We need the roof half of a palm-sized quadcopter's hull. Measure from the hull's centre, ground at z 0, nose toward −x, in millimetres.

The lower shell meets it at z 17. Its four posts, 3.0 across, end at z 19.6 at (±23.5, ±20.2) and take 1.4 x 5 screws with 2.7 heads. Round each post turns an arm's eye, 7.2 across, with its top at z 19.1. The beam is 6.2 wide and swings 120° inward from 62° off the long axis.

A power switch on the board has its plunger at x −1.6, top at z 25.9, with 0.25 of travel; a finger on the roof must work it. The battery slides in at the tail: 19.8 wide, top at z 19.55, with latch barbs to z 20.35 and a tab 10 wide from x 25.1. An oval bezel neck, 11 x 10, enters the nose at z 16.7, tilted 14° down.

Expect falls of 1.5 m. 100,000 a year, without slides in the mould.

The arm windows, the nose seat and the battery's mouth all open at the seam, so a plain two-part mould forms them. It is ABS with 1.1 flanks, gated at the rim behind a rear lug.

At each pivot a shallow pilot, 3.1 across and 0.4 deep, sits over the post. The screw's counterbore leaves 1.05 of plastic between head and post, so the clamp goes straight into the post and the arm stays loose.

The button is part of the roof. A 0.75 slot frees a round pad and a tongue 5.3 wide, thinned to about 1.0. A pin under the pad ends 0.3 above the switch. Pressing it through 0.55 strains the tongue's root by about 3 x 0.49 x 0.55 x 7.7 / (7.7³ − 3.7³) = 1.5 %, which ABS stands.

The mouth's top edge at z 19.75 clears the pack by 0.2 and gives the barbs 0.6 to catch on. The tab's notch is 10.8 wide.

CAD program (build123d, mm):

```python
"""Upper shell."""

import functools
import math
from build123d import *

PIVOT_X, PIVOT_Y = 23.5, 20.2
ARM_ANGLE = 62
FOLD = 120
SEAM = 17.0  # height of the joint between the shells, and between the halves of an arm
WALL = 1.1
THIN = 1.0
PLAY = 0.1
CLEAR = 0.15
NOSE, NOSE_CORNER, CHEEK, CHEEK_ROUND = (-30.1, 0), (-29.9, 7.7), (-25.5, 13.0), (-22.4, 14.2)
FLANK_FRONT, FLANK_REAR, TAIL_ROUND, TAIL_CORNER, TAIL = (-19.0, 14.6), (16.0, 14.6), (22.2, 13.4), (27.0, 9.5), (28.8, 0)
CHEEK_MIDDLE = (-27.7, 10.35)
BOWL = {NOSE_CORNER: (-28.7, 7.4), CHEEK_MIDDLE: (-27.2, 10.05), CHEEK: (-25.1, 12.2), CHEEK_ROUND: (-22.2, 13.85)}
HULL_TOP, FLANK_DRAFT = 34.5, 0.8
ROOF = [(-33, 24.7, 5.9, 24.4, 7.3, 23.2, 23.1), (-26, 27.9, 6.9, 27.2, 8.9, 25.2, 24.9), (-19, 30.5, 8.1, 29.5, 10.7, 26.4, 26.1),
        (-12, 32.1, 8.7, 31.2, 11.7, 27.6, 27.0), (-5, 32.7, 8.6, 32.1, 11.5, 28.7, 27.8), (2, 32.3, 8.3, 31.7, 10.9, 29.2, 28.2),
        (9, 31.3, 8.0, 30.7, 10.3, 28.7, 27.9), (16, 29.8, 7.7, 29.2, 9.8, 27.6, 27.0), (23, 28.3, 7.5, 27.6, 9.3, 26.1, 25.6),
        (30, 26.5, 7.2, 25.7, 9.0, 24.3, 23.8)]
RIDGE_STEP, RIDGE_RUN, SHOULDER_BLEND, BROW_BLEND = 0.45, 0.35, 0.7, 0.4
BELLY, FLOOR = 8.3, 9.3
FACE_X = -31.5
FACE_Z = 16.7
FACE_TILT = 14
FACE_FULL = 2.3
HOOD = [(-30.35, FACE_TILT, 7.45, 5.7, FACE_FULL), (-29.9, 8, 7.7, 7.4, 2.8), (-29.1, 7, 8.3, 11.0, 4.0)]
NECK_W, NECK_H, NECK_DEPTH = 11.0, 10.0, 3.2
LUG_ANGLE, LUG_R, LUG_DEPTH, LUG_FLAT, LUG_LENGTH, LUG_WALL, LUG_BLEND = 59, 4.75, 4.9, 1.1, 10.5, 1.05, 0.55
BEAM_W, BEAM_HALF, EYE_R = 6.2, 2.1, 3.6  # the arm's beam: its width, half its height, and the radius of its eye
WINDOW_HALF = BEAM_HALF + PLAY
POST_D = 3.0
POST_SEAT_D = 4.8
POST_PILOT = 0.4
CLEAR_D = 1.6
SCREW_SEAT, COUNTERBORE_D = SEAM + LUG_DEPTH - 1.25, 3.1
BUTTON_X, BUTTON_R, BUTTON_TOP, BUTTON_ROOT, TONGUE_W, SLOT_W = -1.6, 3.7, 32.8, 6.1, 5.3, 0.75
BUTTON_DISH_R, BUTTON_SIGN_R, RELIEF = 2.7, 1.8, 0.2
TONGUE_T = 0.9
PIN_D = 2.1
PIN_GAP = 0.3
DIMPLE, DIMPLE_D = (-0.9, 12.5, 28.4), 0.9
NOTCH_X = 23.7
NOTCH_W = 10.8
CELL_T = 7.5
PACK_W = 19.8
PACK_LOW = FLOOR
LID_T = 1.15
PACK_RIM = PACK_LOW + THIN + CELL_T + 0.6  # with room for the pouch to swell
PACK_TOP = PACK_RIM + LID_T
BAY_W = PACK_W + 0.4
BAY_TOP = PACK_TOP + 0.2
BOARD_Z = 21.3
BOARD_T = 0.8
SWITCH_H = 3.0
PLUNGER_H = 0.8
BOTTOM = (Align.CENTER, Align.CENTER, Align.MIN)
FROM_X = (Align.MIN, Align.CENTER)
FACE = Plane((FACE_X, 0, FACE_Z), (0, 1, 0), (math.cos(math.radians(FACE_TILT)), 0, math.sin(math.radians(FACE_TILT))))
ON_LUG = Location((PIVOT_X, PIVOT_Y, 0), LUG_ANGLE)
ON_ARM = Location((PIVOT_X, PIVOT_Y, 0), ARM_ANGLE)
BOARD_TOP = BOARD_Z + BOARD_T


def polar(r, degrees):
    return r * math.cos(math.radians(degrees)), r * math.sin(math.radians(degrees))


def level(z):
    return Plane.XY.offset(z)


def block(x0, x1, y0, y1, z0, z1):
    return Solid.make_box(x1 - x0, y1 - y0, z1 - z0, Plane((x0, y0, z0)))


def turned(*outline):
    """A body of revolution about z, from its (radius, height) corners."""
    with BuildPart() as part:
        with BuildSketch(Plane.XZ):
            Polygon(*outline, align=None)
        revolve(axis=Axis.Z)
    return part.part


def at_corners(shape, place=ON_LUG, front=None):
    """A feature of the right rear corner, at all four corners of the hull; front, if those differ."""
    right = [shape.moved(place), (front or shape).moved(place).mirror(Plane.YZ)]
    return right + [s.mirror(Plane.XZ) for s in right]


def plan(z, side=0.0, nose=0.0, tail=0.0, bowl=0.0):
    """The hull's outline at height z, drawn in at the flanks, the nose and the tail."""
    def at(p, way):
        p = [u + bowl * (v - u) for u, v in zip(p, BOWL.get(p, p))]
        return Vector(p[0] * (1 + nose / NOSE[0] if p[0] < 0 else 1 - tail / TAIL[0]), way * p[1] * (1 - side / FLANK_REAR[1]), z)
    runs = [(NOSE_CORNER, CHEEK_MIDDLE, CHEEK) if bowl else (NOSE_CORNER, CHEEK), (CHEEK, CHEEK_ROUND, FLANK_FRONT), (FLANK_FRONT, FLANK_REAR), (FLANK_REAR, TAIL_ROUND, TAIL_CORNER)]
    runs = ([[at(p, 1) for p in run] for run in runs] + [[at(TAIL_CORNER, 1), at(TAIL, 1), at(TAIL_CORNER, -1)]]
            + [[at(p, -1) for p in run[::-1]] for run in runs[::-1]] + [[at(NOSE_CORNER, -1), at(NOSE, 1), at(NOSE_CORNER, 1)]])
    return Wire([Edge.make_line(*run) if len(run) == 2 else Edge.make_three_point_arc(*run) for run in runs])


def flanks(wall=0.0, low=SEAM):
    lean = math.tan(math.radians(FLANK_DRAFT))
    return Solid.make_loft([plan(z, *[wall + (z - SEAM) * lean] * 3) for z in (low, HULL_TOP)], ruled=True)


def shoulders():
    """All that lies under the sloping strips beside the roof's ridges."""
    sections = []
    for x, _, y_in, _, y_out, z_out, shoulder in ROOF:
        slope, outside = (z_out - shoulder) / (FLANK_REAR[1] - y_out), FLANK_REAR[1] + 1
        half = [(y_in - 2, z_out + slope * (y_out - y_in + 2)), (outside, shoulder - slope), (outside, BELLY)]
        sections.append(Wire.make_polygon([(x, y, z) for y, z in half] + [(x, -y, z) for y, z in half[::-1]]))
    return Solid.make_loft(sections)


def roof(wall=0.0):
    """All that lies under the ridged middle of the roof, or under the whole of its inside."""
    sections = []
    for x, crown, y_in, z_in, y_out, z_out, shoulder in ROOF:
        if wall:
            edge = (FLANK_REAR[1] + 1, shoulder - (z_out - shoulder) / (FLANK_REAR[1] - y_out) - 1.05 * wall)
            half = [(y_in - 0.45 * wall, z_in - 1.1 * wall), (y_out - 0.6 * wall, z_out - 1.05 * wall), edge]
        else:
            edge = (y_out + 2 * RIDGE_RUN, z_out - 2 * RIDGE_STEP)
            half = [(y_in, z_in), (y_in + RIDGE_RUN, z_in - RIDGE_STEP), (y_out - RIDGE_RUN, z_out + RIDGE_STEP), edge]
        half.append((edge[0], BELLY))
        line = [Vector(x, y, z) for y, z in half] + [Vector(x, -y, z) for y, z in half[::-1]]
        crown_arc = Edge.make_three_point_arc(line[-1], (x, 0, crown - 1.08 * wall), line[0])
        sections.append(Wire([crown_arc, *(Edge.make_line(a, b) for a, b in zip(line, line[1:]))]))
    return Solid.make_loft(sections)


def canopy_room(wall=WALL):
    return flanks(wall, SEAM - 1) & roof(wall)


def arch(half_width, height, full):
    """Half of a full oval, from one end of its width over its top to the other."""
    turns = [k * math.pi / 12 for k in range(13)]
    radii = [(abs(math.cos(t)) ** full + math.sin(t) ** full) ** (-1 / full) if 0 < k < 12 else 1 for k, t in enumerate(turns)]
    points = [Vector(half_width * r * math.cos(t), height * r * math.sin(t)) for r, t in zip(radii, turns)]
    return Edge.make_spline(points, [Vector(0, height), Vector(0, -height)], parameters=list(range(13)))


def snout(rows):
    """The flare from the oval face back into the hull, above or below the seam."""
    sections = []
    for x, tilt, half_width, height, full in rows:
        lean = Plane((x, 0, SEAM), (0, 1, 0), (polar(1, tilt)[0], 0, polar(1, tilt)[1]))
        sections.append(lean * Wire([arch(half_width, height, full), Edge.make_line((-half_width, 0), (half_width, 0))]))
    return Solid.make_loft(sections).fuse(Solid.extrude(Face(sections[-1]), (WALL, 0, 0)))


def lug(way, wall=0.0):
    """A domed lug above (1) or below (-1) the seam, or the room in it. It points along +x from the hull."""
    r, top, rim = LUG_R - wall, way * (LUG_DEPTH - wall), way * (WINDOW_HALF - wall / 4)
    with BuildPart() as part:
        with BuildSketch(Plane.YZ.shift_origin((0, 0, SEAM))) as half:
            with BuildLine():
                shoulder = (r - (abs(rim) + wall) * math.tan(math.radians(FLANK_DRAFT)), rim)
                Polyline((LUG_FLAT, top), (0, top), (0, -way * wall), (r, -way * wall), shoulder)
                TangentArc((LUG_FLAT, top), shoulder, tangent=(1, 0))
            make_face()
        extrude(amount=LUG_LENGTH - wall / 2, dir=(-1, 0, 0))
        mirror(about=Plane.XZ)
        revolve(half.sketch.mirror(Plane.XZ), Axis.Z, 180)
    return part.part


def off_seam(edge):
    return abs((edge @ 0.5).Z - SEAM) > 0.01


def lug_window(half=WINDOW_HALF, further=0.0, wider=0.0):
    """What the beam sweeps about the pivot between its two stops, and the room in which its eye turns."""
    reach, side = LUG_R + 3.2 + further, BEAM_W / 2 + 0.02 + wider
    with BuildPart() as part:
        with BuildSketch(level(SEAM)):
            Polygon((0, -side), (reach, -side), (reach, reach / 2), (reach / 2, reach),
                    Vector(reach, side).rotate(Axis.Z, FOLD), Vector(0, side).rotate(Axis.Z, FOLD), align=None)
            Circle(EYE_R + CLEAR)
        extrude(amount=half, both=True)
    return part.part


def neck_way(play=PLAY, ahead=0.0):
    with BuildPart() as part:
        with BuildSketch(FACE.offset(-ahead)):
            Ellipse(NECK_W / 2 + play, NECK_H / 2 + play)
        extrude(amount=ahead + NECK_DEPTH + 1.35 + play)
    return part.part


def button_slot():
    with BuildSketch() as slot:
        with Locations((BUTTON_X, 0)):
            Circle(BUTTON_R + SLOT_W)
            Rectangle(2 * BUTTON_R, TONGUE_W + SLOT_W, align=FROM_X, mode=Mode.SUBTRACT)
        with Locations(*[((BUTTON_X + BUTTON_ROOT) / 2, way * (TONGUE_W + SLOT_W) / 2) for way in (1, -1)]):
            SlotCenterToCenter(BUTTON_ROOT - BUTTON_X, SLOT_W)
        with Locations((BUTTON_X, 0)):
            Circle(BUTTON_R, mode=Mode.SUBTRACT)
    return slot.sketch


@functools.cache
def make_upper_shell():
    boss_face, pin_tip = SEAM + WINDOW_HALF, BOARD_TOP + SWITCH_H + PLUNGER_H + PIN_GAP
    with BuildPart() as spine:
        add(flanks())
        add(snout(HOOD))
        add(roof(), mode=Mode.INTERSECT)
        fillet(spine.faces().sort_by(Axis.Z)[-1].edges().sort_by(SortBy.LENGTH)[:2], BROW_BLEND)
    with BuildPart() as shell:
        add(flanks())
        add(shoulders(), mode=Mode.INTERSECT)
        fillet(shell.edges(Select.NEW), SHOULDER_BLEND)
        add(spine.part)
        add(at_corners(lug(1)))
        fillet(shell.edges(Select.NEW).filter_by(off_seam), LUG_BLEND)
        add(canopy_room(), mode=Mode.SUBTRACT)
        add(at_corners(lug(1, LUG_WALL)), mode=Mode.SUBTRACT)
        add(at_corners(lug_window(), ON_ARM), mode=Mode.SUBTRACT)
        # pivot bosses: a pilot for the post below, a counterbore for the screw above
        add(at_corners(Solid.make_cylinder(POST_SEAT_D / 2, LUG_DEPTH - WINDOW_HALF - 0.7, level(boss_face))))
        pilot_r, pilot_top = POST_D / 2 + PLAY / 2, boss_face + POST_PILOT
        add(at_corners(turned((0, SEAM), (pilot_r, SEAM), (pilot_r, pilot_top), (CLEAR_D / 2, pilot_top), (CLEAR_D / 2, SCREW_SEAT), (COUNTERBORE_D / 2, SCREW_SEAT),
                              (COUNTERBORE_D / 2, SEAM + LUG_DEPTH + 0.5), (0, SEAM + LUG_DEPTH + 0.5))), mode=Mode.SUBTRACT)
        add(neck_way(), mode=Mode.SUBTRACT)
        # tail: notch for the pack's tab, and the bay's mouth, behind whose top edge the latch catches
        add(block(NOTCH_X, TAIL[0] + 1, -NOTCH_W / 2, NOTCH_W / 2, SEAM, HULL_TOP), mode=Mode.SUBTRACT)
        add(block(NOTCH_X, TAIL[0] + 1, -BAY_W / 2, BAY_W / 2, SEAM, BAY_TOP), mode=Mode.SUBTRACT)
        # button: its tongue thinned from beneath, pad with its dish and power sign, the slot that frees it, the pin beneath
        add(roof(TONGUE_T) & block(BUTTON_X + BUTTON_R - 0.2, BUTTON_ROOT + 0.5, -(TONGUE_W + SLOT_W) / 2, (TONGUE_W + SLOT_W) / 2, SEAM, HULL_TOP), mode=Mode.SUBTRACT)
        with Locations((BUTTON_X, 0, 0)):
            add(turned((0, pin_tip), (PIN_D / 2 - 0.1, pin_tip), (PIN_D / 2, BUTTON_TOP - 1.0), (BUTTON_R - 0.2, BUTTON_TOP - 1.0), (BUTTON_R - 0.2, BUTTON_TOP - RELIEF),
                       (BUTTON_R - 0.4, BUTTON_TOP), (0, BUTTON_TOP)))
        with BuildSketch(level(BUTTON_TOP).shift_origin((BUTTON_X, 0, BUTTON_TOP))):
            Circle(BUTTON_DISH_R)
            Circle(BUTTON_SIGN_R, mode=Mode.SUBTRACT)
            Circle(BUTTON_SIGN_R - 0.5)
            with Locations((-BUTTON_SIGN_R, 0)):
                Rectangle(1.6, 1.4)
            with Locations((-BUTTON_SIGN_R + 0.6, 0)):
                Rectangle(1.8, 0.5, mode=Mode.SUBTRACT)
        extrude(amount=-RELIEF, mode=Mode.SUBTRACT)
        with BuildSketch(level(HULL_TOP)):
            add(button_slot())
        extrude(amount=-6, mode=Mode.SUBTRACT)
        with Locations(*[(DIMPLE[0], way * DIMPLE[1], DIMPLE[2] - RELIEF / 2) for way in (1, -1)]):
            Cylinder(DIMPLE_D / 2, 1, align=BOTTOM, mode=Mode.SUBTRACT)
    return shell.part


result = make_upper_shell()
```
